- Brings light from a board inside a robot's hand to a glowing oval on its skin.
- Datum: front face of the LED board, at the oval's centre; outward is forward.
- The board carries cyan LEDs, which need about 3 mm of free height. It is 52 mm wide and reaches from 61 mm above the centre to 39 mm below it.
- The hand's shell has an oval slot, 60 x 90 mm on its middle line. It is 5 mm wide at 5 mm from the datum and narrows outward by 0.75 degrees a side. Two bridges of the shell cross it at the ends of the long axis; they are 3.5 mm wide at 5 mm from the datum and widen outward by 0.75 degrees a side.
- The skin is curved and lies 13 to 26 mm in front of the datum; the light should end flush with it.
- Two screw bosses in the shell, 24 mm above and below centre, end about 12 and 8 mm from the datum. Screws are 2.5 mm and also hold the board.
- Visitors touch and squeeze the hand. 2,000 a year.

Fingers press on the lit faces and screws clamp the piece, so I choose polycarbonate, which passes light and does not crack as readily as acrylic. It is moulded in one shot.

A 2 mm oval plate, 65.5 x 95.5, joins two raised arcs that fill the slot. The arcs are 4.5 mm wide at the plate, which leaves 0.25 mm each side, and taper with the slot, so the tool opens straight. Gaps at the ends of the long axis let the shell's bridges through. The arcs' outer faces follow the skin of the hand.

The plate is larger than the slot, so the guide cannot be pulled out through it. Two hollow posts sit on the long axis. Behind the plate they stand 3 mm high and keep the plate off the LEDs' tops. In front they reach to the shell's bosses. One screw through each post clamps board, guide and shell together.

With the board at 52 mm wide and 39 mm down, the oval does not glow evenly. That board ends 4 mm short of the arcs' middle line at the sides and 6 mm short at the foot, so no LED can stand behind them there, and these stretches stay dim. I therefore ask the board's designer to grow it to the plate's outline at the sides and foot, 65.5 mm wide and 48 mm down from the centre, with LEDs behind the whole of both arcs. The guide takes the larger board as it is: posts and screws stay where they are, and the board follows the plate into the shell by the same way, so it has room.

CAD program (build123d, mm):

```python
"""Light guide, drawn where it sits in the arm: y = 0 is the seam between the arm's outer and inner shell, z = 0 the shoulder's axis.
The brief's datum lies at (0, -11, -250); outward is -y, and up is +z."""

import math
from bisect import bisect
from functools import cache
from itertools import accumulate
from build123d import *

PANEL = 2.5
DRAFT = 1.5
BOSS_DRAFT = 1
SLIM_HOLE = 2.9
SLIM_DRAFT = 0.55
ARM = ((-318, 7, 5, 4), (-312, 18, 14, 11), (-298, 30, 24, 19), (-274, 40, 33, 25), (-237, 44, 37, 27), (-189, 42, 36, 27), (-140, 38, 34, 25),
       (-91, 36, 30, 22), (-42, 37, 26, 18.5), (0, 38, 21.5, 15.5), (20, 33.5, 18.5, 15.3), (31, 25, 15, 14), (37.5, 15, 9, 9), (40, 7, 4, 4))
ARM_FULL = (2.3, 2.8)  # outer and inner shell
ARM_BOSS = 11
RING_Z, RING_A, RING_B, RING_W = -250, 30, 45, 4.5
RING_BRIDGE = 4  # holds the shell inside the light ring
GUIDE_Y, GUIDE_T, GUIDE_PAD, GUIDE_PITCH = -16, 2, 3, 48


def blend(rows, count):
    """Rows at even steps, on curves that pass through the given ones and never overshoot them."""
    steps = [math.hypot(b[0] - a[0], max(abs(b[1] - a[1]), abs(b[2] - a[2]))) for a, b in zip(rows, rows[1:])]
    rates = [[(v - u) / h for u, v in zip(a, b)] for a, b, h in zip(rows, rows[1:], steps)]
    slopes = [rates[0], *([2 * p * q / (p + q) if p * q > 0 else 0 for p, q in zip(a, b)] for a, b in zip(rates, rates[1:])), rates[-1]]
    ends, out = [0, *accumulate(steps)], []
    for i in range(count):
        s = i * ends[-1] / (count - 1)
        k = min(bisect(ends, s), len(steps)) - 1
        t, h = (s - ends[k]) / steps[k], steps[k]
        out.append([(1 + 2 * t) * (1 - t) ** 2 * a + t * (1 - t) ** 2 * h * p + t * t * (3 - 2 * t) * b + t * t * (t - 1) * h * q
                    for a, b, p, q in zip(rows[k], rows[k + 1], slopes[k], slopes[k + 1])])
    return out


@cache
def sunk(rows, depth, count=44):
    """The blended rows moved in by depth, square to the skin; each ends with the cosine of its side's slope."""
    rows, out = blend(rows, count), []
    for k, row in enumerate(rows):
        before, after = rows[max(k - 1, 0)], rows[min(k + 1, count - 1)]
        leans = [math.atan2(before[i] - after[i], after[0] - before[0]) for i in (1, 2)]
        rise = sum(map(math.sin, leans)) / 2
        sizes = [row[i] - depth * (1 - rise * math.sin(a)) / math.cos(a) for i, a in zip((1, 2), leans)]
        out.append((row[0] - depth * rise, *sizes, *row[3:], math.cos(leans[0])))
    return out


def half_section(z, half, deep, full, upright):
    """Half a rounded outline at height z. It starts 1 behind the seam and leans in from there by the draft."""
    lean = min(math.tan(math.radians(DRAFT)) / max(upright, 0.2) * deep, 0.4 * half)
    turns = [k * math.pi / 400 for k in range(401)]
    rise = [math.sin(t) ** (2 / full) if 0 < k < 400 else 0 for k, t in enumerate(turns)]
    fine = [Vector((half - lean * r) * math.copysign(abs(math.cos(t)) ** (2 / full), math.cos(t)), 1 - (deep + 1) * r, z) for t, r in zip(turns, rise)]
    run = [0, *accumulate((b - a).length for a, b in zip(fine, fine[1:]))]
    spots = [(bisect(run, s := run[-1] * k / 12) - 1, s) for k in range(1, 12)]
    points = [fine[0], *(fine[i] + (fine[i + 1] - fine[i]) * ((s - run[i]) / (run[i + 1] - run[i])) for i, s in spots), fine[-1]]
    ways = [Vector(-lean, way * deep, 0).normalized() * (run[-1] / 12) for way in (-1, 1)]
    return Wire([Edge.make_spline(points, ways, parameters=list(range(13)), scale=False), Edge.make_line(fine[-1], fine[0])])


@cache
def skin(rows, depth=0):
    """One half of a lofted body, depth under its skin."""
    return Solid.make_loft([half_section(*row) for row in sunk(rows, depth)])


def skin_y(rows, x, z, depth=0):
    """Where that half's surface lies at x, z."""
    rows = sunk(rows, depth)
    k = bisect([row[0] for row in rows], z)
    t = (z - rows[k - 1][0]) / (rows[k][0] - rows[k - 1][0])
    half, deep, full = (a + (b - a) * t for a, b in zip(rows[k - 1][1:4], rows[k][1:4]))
    return -deep * (1 - (abs(x) / (half - deep * math.tan(math.radians(DRAFT)))) ** full) ** (1 / full)


def peg(x, z, y0, y1, d, draft=BOSS_DRAFT):
    """A cone along y, d across at y0, that widens toward y1 by the draft."""
    plane = Plane(origin=(x, y0, z), z_dir=(0, math.copysign(1, y1 - y0), 0))
    flare = abs(y1 - y0) * math.tan(math.radians(draft))
    return Solid.make_cone(d / 2, d / 2 + flare, abs(y1 - y0), plane) if draft else Solid.make_cylinder(d / 2, abs(y1 - y0), plane)


def pad(x, z, y0, y1, w, h, r, draft=DRAFT):
    """A rounded rectangle along y, w by h at y0, that widens toward y1 by the draft."""
    faces = []
    for y in (y0, y1):
        flare = abs(y - y0) * math.tan(math.radians(draft))
        flat = Face.make_rect(w + 2 * flare, h + 2 * flare, Plane(origin=(x, y, z), x_dir=(1, 0, 0), z_dir=(0, -1, 0)))
        faces.append(flat.fillet_2d(r + flare, flat.vertices()))
    return Solid.make_loft([face.outer_wire() for face in faces], ruled=True)


ARM_OUTER = tuple((z, half, outer, ARM_FULL[0]) for z, half, outer, inner in ARM)


def light_ring(grow):
    """The two arcs of the light on the hand, drafted toward the outside."""
    def oval(extra, taper):
        ends = [(GUIDE_Y, extra), (GUIDE_Y - 26, extra + taper)]
        return Solid.make_loft([Wire.make_ellipse(RING_B + e, RING_A + e, Plane(origin=(0, y, RING_Z), x_dir=(0, 0, 1), z_dir=(0, -1, 0))) for y, e in ends], ruled=True)
    taper = 26 * math.tan(math.radians(0.75))
    bridge = pad(0, RING_Z, GUIDE_Y + 1, GUIDE_Y - 27, RING_BRIDGE - 2 * grow, 3 * RING_B, 0.5, 0.75)
    return oval(RING_W / 2 + grow, -taper) - oval(-RING_W / 2 - grow, taper) - bridge


def guide_screws():
    return [(0, RING_Z + up * GUIDE_PITCH / 2) for up in (1, -1)]


def arm_tip(z):
    """The y at which a boss of the outer shell ends; the guide's post meets it there."""
    return min(round(skin_y(ARM_OUTER, 0, z, PANEL)) + ARM_BOSS, -1)


with BuildPart() as guide:
    add(light_ring(0) & skin(ARM_OUTER))
    with BuildSketch(Plane.XZ.offset(-GUIDE_Y)):
        with Locations((0, RING_Z)):
            Ellipse(RING_A + RING_W / 2 + 0.5, RING_B + RING_W / 2 + 0.5)
    extrude(amount=-GUIDE_T)
    for x, z in guide_screws():  # one spacer carries the board, the other reaches to the shell's boss
        for end in (GUIDE_Y + GUIDE_T + GUIDE_PAD, arm_tip(z)):
            add(peg(x, z, end, GUIDE_Y, 6))
            add(peg(x, z, GUIDE_Y, end, SLIM_HOLE, SLIM_DRAFT), mode=Mode.SUBTRACT)

result = guide.part
```
